Copper fuse clips lose part of their grip when they run warm for years. This spring must keep at least 4 N on the outside of each jaw.

Seen from the clip's flat back (0) and its middle plane, the jaws' outer faces are 12.5 mm apart at 1.7 mm forward, and close in to 11.2 mm apart at 11.6 mm forward. The corners between back and jaws have an outer radius of 1.6 mm. A fuse at rest spreads each jaw by 0.2 mm, and by 0.5 mm as it passes.

The housing leaves a groove about 1.3 mm high, 1.2 mm deep behind the clip, 15 mm wide, and ending 13.4 mm forward. The spring has to go on over the clip's flat tail and stay without other parts. With two in each device, 600,000 are needed a year.

A groove about as deep as it is high suits round wire, so this is a bent wire: 1 mm stainless spring steel, which keeps its force in the warmth. It forms a U that crosses the clip's back and runs along both jaws. Its corners have an inner radius of 1.6 mm, to lie round the clip's own corners and to spare the wire.

Each leg is bent 3 degrees further in than it sits. The model shows the spring in place, with corners of 93.7 degrees; the wire must be bent to 96.7 degrees, or the preload is lost. At 12 mm from the back that is 0.63 mm of preload, and the fuse adds nearly 0.2 mm. Leg and half back together give about 6.2 N/mm, so each jaw gets 0.8 x 6.2 = 5 N. As the fuse passes, the leg gives about 1.1 mm in all, and the bending stress reaches 1.1 x 6.2 x 12 / 0.098 = 840 MPa, which spring-hard wire takes.

The tips turn out by 7 degrees and follow the jaws where these widen round the fuse. The preload and the housing's groove keep the spring in place.

The model, in FreeCAD:

```python
"""Backing spring, drawn as it sits on the clip, not as it is bent. Straddles the clip and presses behind both seats.
X runs forward, with the clip's flat back at X = 16.4 (TAIL_X); Z runs across from the clip's middle plane."""

import math

import FreeCAD as App
import Part
from FreeCAD import Vector

CONTACT_T = 0.8
TAIL_X = 16.4
FUSE_D = 10.3
SPRING_D = 1
JAW = [4.65, (93.7, 1.2), 9.95, (-10.7, 1.2), 0.85, (19, (FUSE_D + CONTACT_T) / 2), 0.85]  # seats 0.4 under the cap
SPRING_LEG = [JAW[0], (JAW[1][0], 2.1), 9.8, (JAW[3][0], 2.1), 0.9]
PLAN = Vector(0, 1, 0)  # bends turn about Y


def bent(start, heading, runs):
    """The middle line of a bent strip or wire."""
    edges = []
    for run in runs:
        if isinstance(run, tuple):
            angle, radius = run
            centre = start + PLAN.cross(heading) * math.copysign(radius, angle)
            turn = App.Rotation(PLAN, angle)
            middle = centre + App.Rotation(PLAN, angle / 2).multVec(start - centre)
            end = centre + turn.multVec(start - centre)
            edges.append(Part.Arc(start, middle, end).toShape())
            heading = turn.multVec(heading)
        else:
            end = start + heading * run
            edges.append(Part.LineSegment(start, end).toShape())
        start = end
    return Part.Wire(edges)


start = Vector(TAIL_X - SPRING_D / 2, 0, 0)
heading = Vector(0, 0, 1)
path = bent(start, heading, SPRING_LEG)
profile = Part.Wire([Part.Circle(start, heading, SPRING_D / 2).toShape()])
leg = path.makePipeShell([profile], True, False)
spring = leg.fuse(leg.mirror(Vector(0, 0, 0), Vector(0, 0, 1)))

result = spring
Part.show(result)
```
